- Carries a satellite receiver and two antennas behind a quadcopter's tail, and survives being landed on.
- Datum: the midpoint between the rotors, x forward, z from the main plate's top face.
- Two posts, 6 mm across and 35 mm tall, stand at (-94, ±9.5). A deck is screwed on top of them afterwards.
- Receiver: 22 x 22 x 4.5 mm, with an 18 mm square antenna, 4 mm high, that must see the sky. A six-wire plug, 7 mm wide, enters at its right side, 5.5 mm ahead of its centre.
- Video antenna: 9 g, on a 1/4-36 threaded jack with 8 mm hexagon flats. It must point back and up, and the jack must not turn.
- Radio antenna: a tube 5 mm across, lying crosswise and held by 2.5 mm cable ties.
- Propellers sweep 127 mm round (-140.5, ±159), from z = 25 upward.
- 2,000 a year, outdoors.

Everything here gets knocked, so the holder is one soft TPU moulding that bends and springs back.

Two sleeves slide over the posts. Their bores taper from 6.25 mm at the ends to a 5.9 mm neck, which gives draft both ways and a light grip. The sleeves fill the posts' 35 mm, so the deck traps them without screws.

The receiver goes in from below, against a 4 mm ceiling with an 18.4 mm window for its antenna. Two 0.6 mm barbs snap under it; TPU is soft enough to strip off the mould over them.

A hood behind the posts has a wall for the jack, aimed 35° upward. Its 6.5 mm hole lies across the mould's pull, so it is drilled in a jig. Two cheeks, 8.1 mm apart, hold the jack's flats. The gap between them runs down to the holder's foot and widens all the way, by 0.5° a side. A gap only as tall as the hood, centred on the jack, would end 6 mm above the foot, on a ledge 3 mm deep. That would lock in the mould's lower core: it is five times a barb, and the receiver's core behind it leaves it no room to give.

A crossbar 43 mm long, 5 mm wide and 3 mm thick takes the radio antenna's ties. The outer walls of tray, hood and bar have 1° of draft.

The model, in CadQuery:

```python
"""Tail holder. Here z is measured from the floor: the main plate's top face, the brief's z = 0, lies at BAY_Z = 16."""

import math
import cadquery as cq

CAP_HEAD = 3  # the aircraft stands on the heads of its arm screws
PLATE_T = 3
ARM_T = 7
STANDOFF_L = 35
BOTTOM_Z = CAP_HEAD
ARM_Z = BOTTOM_Z + PLATE_T
MIDDLE_Z = ARM_Z + ARM_T
BAY_Z = MIDDLE_Z + PLATE_T
DECK_Z = BAY_Z + STANDOFF_L
TAIL_POST = (-94, 9.5)
HOLDER_WALL, HOLDER_DRAFT, SLEEVE_D = 2.5, 1, 9.6
TRAY_BACK, TRAY_FRONT, TRAY_W, TRAY_H, TRAY_RIM = -139.5, -108, 28.6, 10, 1.5
GPS_X, GPS_SIZE, GPS_T, PATCH_SIZE, PATCH_T = -126, 22, 4.5, 18, 4
GPS_Z = BAY_Z + TRAY_H - HOLDER_WALL - GPS_T
GPS_EXIT_X, GPS_EXIT_W, BARB, BARB_W = -120.5, 8, 0.6, 10
HOOD_W, HOOD_H = 22, 26
SMA_AT = (-107.5, 0, 35)
SMA_RISE = 35
SMA_FLATS = 8
SMA_HOLE = 6.5
SMA_HEX, SMA_CHEEKS = 3, SMA_FLATS + 0.1  # two cheeks behind the wall hold the jack by its flats
SLEEVE_MOUTH, SLEEVE_NECK = 6.25, 5.9  # the bores over the tail standoffs
BAR_X = -106
BAR_W = 5
BAR_T = 3
BAR_L = 43


def pair(x, y):
    return [(x, y), (x, -y)]


SMA_WAY = (-math.cos(math.radians(SMA_RISE)), 0, math.sin(math.radians(SMA_RISE)))
SMA_FACE = cq.Plane(origin=SMA_AT, xDir=(0, 1, 0), normal=SMA_WAY)


def behind_sma_face(depth=0):
    """All the space that lies deeper than this behind the antenna jack's face."""
    return cq.Workplane(SMA_FACE).workplane(offset=-depth).rect(200, 200).extrude(-200)


def drafted(back, front, width, height, radius=1, draft=HOLDER_DRAFT):
    """A block that stands on the holder's parting face and narrows upward."""
    lean = height * math.tan(math.radians(draft))
    foot = cq.Sketch().rect(front - back, width).vertices().fillet(radius)
    top = cq.Sketch().rect(front - back - 2 * lean, width - 2 * lean).vertices().fillet(radius)
    return (
        cq.Workplane("XY", origin=((back + front) / 2, 0, BAY_Z))
        .placeSketch(foot, top.moved(cq.Location(cq.Vector(0, 0, height))))
        .loft(ruled=True)
    )


def holder_posts():
    """The sleeves round the tail standoffs, still solid."""
    post = cq.Solid.makeCone(SLEEVE_D / 2, SLEEVE_D / 2 - 0.4, STANDOFF_L)
    return (
        cq.Workplane("XY", origin=(0, 0, BAY_Z))
        .pushPoints(pair(*TAIL_POST))
        .eachpoint(lambda loc: post.moved(loc))
    )


def holder_room():
    """All that is hollow under the tray and the hood."""
    ceiling = TRAY_H - HOLDER_WALL
    under_hood = drafted(GPS_X + GPS_SIZE / 2 + 2, TAIL_POST[0] + 2, HOOD_W - 2 * HOLDER_WALL, HOOD_H + 1)
    pocket = drafted(GPS_X - GPS_SIZE / 2, GPS_X + GPS_SIZE / 2, GPS_SIZE, ceiling, draft=0.5)
    exit_ = drafted(GPS_EXIT_X - GPS_EXIT_W / 2, GPS_EXIT_X + GPS_EXIT_W / 2, 8, ceiling - 1, 0.5, 3)

    # drawn past the foot and trimmed there, so that no ledge locks in the core
    lean = HOOD_H * math.tan(math.radians(HOLDER_DRAFT / 2))
    low, high = SMA_CHEEKS / 2 + lean, SMA_CHEEKS / 2 - lean
    between_cheeks = (
        cq.Workplane("YZ", origin=SMA_AT)
        .polyline([(-low, -HOOD_H), (low, -HOOD_H), (high, HOOD_H), (-high, HOOD_H)])
        .close()
        .extrude(HOOD_H, both=True)
        .intersect(under_hood)
    )

    # two of them snap under the satellite receiver
    barb = (
        cq.Workplane("XZ")
        .polyline([
            (GPS_SIZE / 2 - BARB, GPS_Z),
            (GPS_SIZE / 2 + 0.2, GPS_Z),
            (GPS_SIZE / 2 + 0.2, GPS_Z - 2.5),
            (GPS_SIZE / 2 - BARB, GPS_Z - 0.4),
        ])
        .close()
        .extrude(BARB_W / 2, both=True)
    )

    return (
        under_hood.intersect(behind_sma_face(HOLDER_WALL + SMA_HEX))
        .union(between_cheeks)
        .intersect(behind_sma_face(HOLDER_WALL))
        .cut(holder_posts())
        .union(pocket)
        .cut(barb.translate((GPS_X, 0, 0)))
        .cut(barb.rotate((0, 0, 0), (0, 0, 1), 180).translate((GPS_X, 0, 0)))
        .union(exit_.translate((0, -TRAY_W / 2, 0)))
    )


def holder_bores():
    """Each sleeve's bore has draft from both ends. Its neck grips the standoff lightly, and the deck traps it."""
    bore = (
        cq.Workplane("XZ")
        .polyline([
            (0, BAY_Z),
            (SLEEVE_MOUTH / 2, BAY_Z),
            (SLEEVE_NECK / 2, BAY_Z + STANDOFF_L / 2),
            (SLEEVE_MOUTH / 2, DECK_Z),
            (0, DECK_Z),
        ])
        .close()
        .revolve(360, (0, 0, 0), (0, 1, 0))
        .val()
    )
    return cq.Workplane("XY").pushPoints(pair(*TAIL_POST)).eachpoint(lambda loc: bore.moved(loc))


drilled = True

hood = drafted(GPS_X + GPS_SIZE / 2 - 1, TAIL_POST[0], HOOD_W, HOOD_H)
tray = drafted(TRAY_BACK, TRAY_FRONT, TRAY_W, TRAY_H)
rim = drafted(GPS_X - GPS_SIZE / 2 - 0.3, GPS_X + GPS_SIZE / 2 + 0.3, GPS_SIZE + 0.6, TRAY_H + TRAY_RIM, 3)
bar = drafted(BAR_X - BAR_W / 2, BAR_X + BAR_W / 2, BAR_L, BAR_T, 0.5)
posts, room, bores = holder_posts(), holder_room(), holder_bores()

# the patch looks at the sky through this window
window = (
    cq.Workplane("XY", origin=(GPS_X, 0, GPS_Z + GPS_T))
    .placeSketch(cq.Sketch().rect(PATCH_SIZE + 0.4, PATCH_SIZE + 0.4).vertices().fillet(2.2))
    .extrude(PATCH_T + 1, taper=-HOLDER_DRAFT)
)

holder = (
    hood.intersect(behind_sma_face())
    .union(tray)
    .union(rim)
    .union(bar)
    .union(posts)
    .cut(room)
    .cut(bores)
    .cut(window)
)
if drilled:
    holder = holder.cut(cq.Workplane(SMA_FACE).circle(SMA_HOLE / 2).extrude(-HOLDER_WALL))

result = holder
```
